Two cabinet doors are locked to an upright in the front opening. Please design that upright; we build 200 a year.

Take x = 0 at its right-hand face, y = 0 at the front plane of the cabinet frame, and z = 0 at the top of the lower frame tube. The upper frame tube starts at z = 1,787; both tubes are 30 mm deep, with corners rounded to 3.

Two quarter-turn locks sit at x = -61, z = 173.5 and 1,653.5. Each swings a cam, 18 wide and 4 thick, to x = -21. The cam's front face has a ramp on each side; the flat between them, 6 wide, bears at y = 2 and pulls forward with 100 N, from the squeezed door seal.

A 2 mm service plate, flush with the front plane, is welded on along x = -35 from z = 1,313.5 to 1,573.5. A 50 mm square switch plate joins the right-hand face at z = 1,603.5. Indoors.

The cams need a lip to pull on and free space behind it, so a closed tube won't do. A channel open to the left gives both. I use S235 channel, 35 wide, 30 deep and 2 thick, sawn to 1,787 and welded between the frame tubes.

Its front flange ends at x = -35, so each cam overlaps it by 14 and stops 19 short of the web. The flange's 2 mm puts its back face exactly where the cam bears. If the cam pulls at the very edge, the lever to the web is 33: 100 x 33 = 3,300 N mm, spread over about 72 mm of flange, gives 69 N/mm².

The same edge takes the service plate, flush at the front, and the flat web takes the switch plate. The 30 depth matches the frame tubes, so the channel is flush with them front and back. The web meets their flat faces; the flanges end over their rounded corners, where the weld fills a gap of up to 3 and is ground flush at the front. The piece is powder coated with the cabinet.

The model, in CadQuery:

```python
"""Mullion. Here z = 0 is the middle of its length, 893.5 above the brief's z = 0."""

import cadquery as cq

HEIGHT = 1850
TUBE = 30
TUBE_WALL = 2
SHELL_T = 1.5
HOOP_Z = HEIGHT / 2 - SHELL_T - TUBE / 2
MULLION_W = 35

mullion = (
    cq.Workplane("XY")
    .polyline(
        [
            (-MULLION_W, 0),
            (0, 0),
            (0, TUBE),
            (-MULLION_W, TUBE),
            (-MULLION_W, TUBE - TUBE_WALL),
            (-TUBE_WALL, TUBE - TUBE_WALL),
            (-TUBE_WALL, TUBE_WALL),
            (-MULLION_W, TUBE_WALL),
        ]
    )
    .close()
    .extrude(HOOP_Z - TUBE / 2, both=True)
)

result = mullion
```
